An air cylinder hangs by its rear eye in a fork and drives a robot's kicker. Please design the pin through both.

Measured from the fork's left outer face: the fork is 36 mm wide over its cheeks, with a 16.2 mm gap in the middle. Its holes are reamed to 8 mm. The cylinder's eye is 16 wide with an 8 mm bore. The thrust reaches 273 N, and the eye rocks by under two degrees at each kick. Students must be able to change the cylinder with hand tools, and the pin must not wander out from the shaking. Six a year; dry indoor air.

The pin has to come out by hand yet stay in under shaking. So it has a head on one side and an E-clip on the other, with no thread to work loose.

It is turned from C45 bar, parted off, faced and blackened. The shank is 7.96 mm, a sliding fit in the reamed holes. The head is 12 mm across and 2 thick. The clip's groove, 6 mm in diameter, starts at 36.2, which gives the fork 0.2 mm of play. The pin ends at 39.5, so a shoulder remains behind the clip.

Between the middles of the cheeks the span is 26.1 mm, and the eye spreads its load over 16. The bending moment is 273/4 × (26.1 − 8) = 1.2 N m. On 8 mm that is 25 MPa, low for this steel. The groove lies outside the fork and carries none of it.

The part in CadQuery (millimetres):

```python
"""Eye pin."""

import cadquery as cq

CLIP = {6: (12, 0.7), 8: (16, 1), 9: (18.5, 1.1)}  # DIN 6799 by groove: outside, thickness
LEAD_IN = 0.5
EYE_D = 8
EYE_BLOCK = (30, 36, 25)


def clevis_pin(d, grip, groove_d):
    """Z is 0 under the head; an E-clip sits at the end of the grip."""
    r, start = d / 2 - 0.02, grip + 0.2
    end = start + CLIP[groove_d][1] + 0.05
    head = cq.Workplane("XY").circle(r + 2.02).extrude(-2).faces("<Z").edges().chamfer(LEAD_IN)
    shank = cq.Workplane("XY").circle(r).extrude(grip + 3.5).faces(">Z").edges().chamfer(LEAD_IN)
    groove = cq.Workplane("XY").workplane(offset=start).circle(r + 1).circle(groove_d / 2).extrude(end - start)
    return head.union(shank).cut(groove)


def make_eye_pin():
    return clevis_pin(EYE_D, EYE_BLOCK[1], 6)


result = make_eye_pin()
```
